Until a fibre cord is fitted, both ports of an optical module must be kept free of dust, and a technician then removes this part with two fingers. The ports are square, 6.25 mm between centres and 10.8 mm deep. They measure 4.69 mm at the bottom and 4.75 mm near the mouth, which has a 0.3 mm chamfer. Under each port, a way for the connector's latch, 1.0 mm deep and at least 2.6 mm wide, runs to the bottom; near the front it is open to the module's underside. On each port's axis a metal sleeve of 2.9 mm diameter ends 7.9 mm behind the port face; inside it is a polished fibre end that must not be touched. In front of the ports, the module's handle leaves 15.1 mm between its sides. The part has to stay in during shipping and come out by hand. Each of the 50,000 modules a year gets one.

A squeeze fit needs no catch, so I mould the plug in EPDM rubber, with two square pegs 9.5 mm long. They taper from 5.0 mm at the root to 4.6 mm at the tip: the tip enters freely, and the root is about 0.24 mm oversize just inside the mouth, where it grips.

The pegs pass the ends of the sleeves by 1.6 mm. A 2.7 mm bore, 5.5 mm deep, lets each peg go round its sleeve without touching the fibre, and the hollow part yields more easily. With a bore of the sleeve's own 2.9 mm, nothing would press the rubber onto it; this one squeezes the sleeve by 0.2 mm, and a 0.3 mm chamfer at its mouth leads it on.

Square pegs alone would leave the latch ways open to dust, so each peg has a tongue along its underside. A plain tongue, 2.5 mm wide and reaching 3.3 mm below the peg's axis, would leave about 0.05 mm on each side and below. Mine has that size only at the tip, where it must enter, and grows to 3.1 mm and 3.6 mm at the root. The way has a floor only from 5.9 mm behind the port face; there the tongue is 0.1 mm wider than the way and 0.06 mm deeper. The pegs' corners are sharp, as the ports' are: a 0.5 mm radius would leave a channel of up to 0.2 mm from the latch way to the bottom of the port. With its tongues, the plug goes in only one way up.

The grip is 13.4 mm wide, which leaves 0.85 mm to the handle on each side, and it stands 10.3 mm out. Its sides curve in to a 10.1 mm waist, but the handle leaves only 2.5 mm beside that, so two fingertips grip the plug from above and below. Pockets from both faces leave a 1.3 mm web and a 1.6 mm middle rib, so the rubber cures evenly. The mould parts through the pegs, with a slide for the bores.

The part in FreeCAD (millimetres):

```python
"""Dust plug. Its origin is the middle of the face that meets the ports."""

import FreeCAD as App
import Part
from FreeCAD import Vector

PORT_X = 6.25 / 2
SLEEVE_D = 2.9
PLUG_W, PLUG_L, PLUG_H, PLUG_WAIST = 13.4, 10.3, 7.8, 10.1
PLUG_BACK, PLUG_FRONT, PLUG_WALL, PLUG_RIB = 2.0, 1.4, 1.3, 1.6
PEG_ROOT, PEG_TIP, PEG_L, PEG_BORE, PEG_BORE_L = 5.0, 4.6, 9.5, SLEEVE_D - 0.2, 5.5
BORE_LEAD = 0.3  # chamfer that leads the bore onto the sleeve
TONGUE_ROOT, TONGUE_TIP = (3.1, 3.6), (2.5, 3.3)  # width, and reach below the peg's axis
LEFT_RIGHT = (-1, 1)
PORTS = [s * PORT_X for s in LEFT_RIGHT]

ORIGIN = Vector(0, 0, 0)
X_AXIS, Y_AXIS, Z_AXIS = Vector(1, 0, 0), Vector(0, 1, 0), Vector(0, 0, 1)


def peg_bore(x):
    r = PEG_BORE / 2
    lead = Part.makeCone(r + BORE_LEAD, r, BORE_LEAD, Vector(x, -PEG_L, 0), Y_AXIS)
    bore = Part.makeCylinder(
        r, PEG_BORE_L - BORE_LEAD, Vector(x, BORE_LEAD - PEG_L, 0), Y_AXIS
    )
    return lead.fuse(bore)


def peg_section(x, y, size):
    """Square section of a peg."""
    h = size / 2
    corners = [(-h, -h), (h, -h), (h, h), (-h, h), (-h, -h)]
    return Part.makePolygon([Vector(x + u, y, v) for u, v in corners])


def tongue_section(x, y, width, reach):
    """Section of a tongue, from the peg's axis down."""
    w = width / 2
    corners = [(-w, 0), (-w, -reach), (w, -reach), (w, 0), (-w, 0)]
    return Part.makePolygon([Vector(x + u, y, v) for u, v in corners])


waist_y = (PLUG_BACK + PLUG_L - PLUG_FRONT) / 2
waist_half = (PLUG_L - PLUG_FRONT - PLUG_BACK) / 2
waist_depth = (PLUG_W - PLUG_WAIST) / 2
waist_r = (waist_half**2 + waist_depth**2) / (2 * waist_depth)


def waist(wall=0):
    """Cylinder that hollows the right side of the grip, grown by a wall."""
    center = Vector(PLUG_WAIST / 2 + waist_r, waist_y, -PLUG_H)
    return Part.makeCylinder(waist_r + wall, 2 * PLUG_H, center)


# waisted grip
plug = Part.makeBox(PLUG_W, PLUG_L, PLUG_H, Vector(-PLUG_W / 2, 0, -PLUG_H / 2))
plug = plug.cut(waist()).cut(waist().mirror(ORIGIN, X_AXIS))

# one pocket on each side of the rib, above and below the middle wall
window = Part.makeBox(
    (PLUG_W - PLUG_RIB) / 2,
    PLUG_L - PLUG_FRONT - PLUG_BACK,
    PLUG_H / 2,
    Vector(PLUG_RIB / 2, PLUG_BACK, PLUG_WALL / 2),
)
pocket = window.cut(waist(PLUG_WALL))
for side in (pocket, pocket.mirror(ORIGIN, X_AXIS)):
    plug = plug.cut(side).cut(side.mirror(ORIGIN, Z_AXIS))

# two tapered, hollow pegs squeeze into the ports, and their tongues into the latch ways
for x in PORTS:
    peg = Part.makeLoft([peg_section(x, 0, PEG_ROOT), peg_section(x, -PEG_L, PEG_TIP)], True)
    tongue = Part.makeLoft(
        [tongue_section(x, 0, *TONGUE_ROOT), tongue_section(x, -PEG_L, *TONGUE_TIP)], True
    )
    plug = plug.fuse(peg).fuse(tongue)
plug = plug.removeSplitter()

for x in PORTS:
    plug = plug.cut(peg_bore(x))

result = plug
Part.show(result)
```
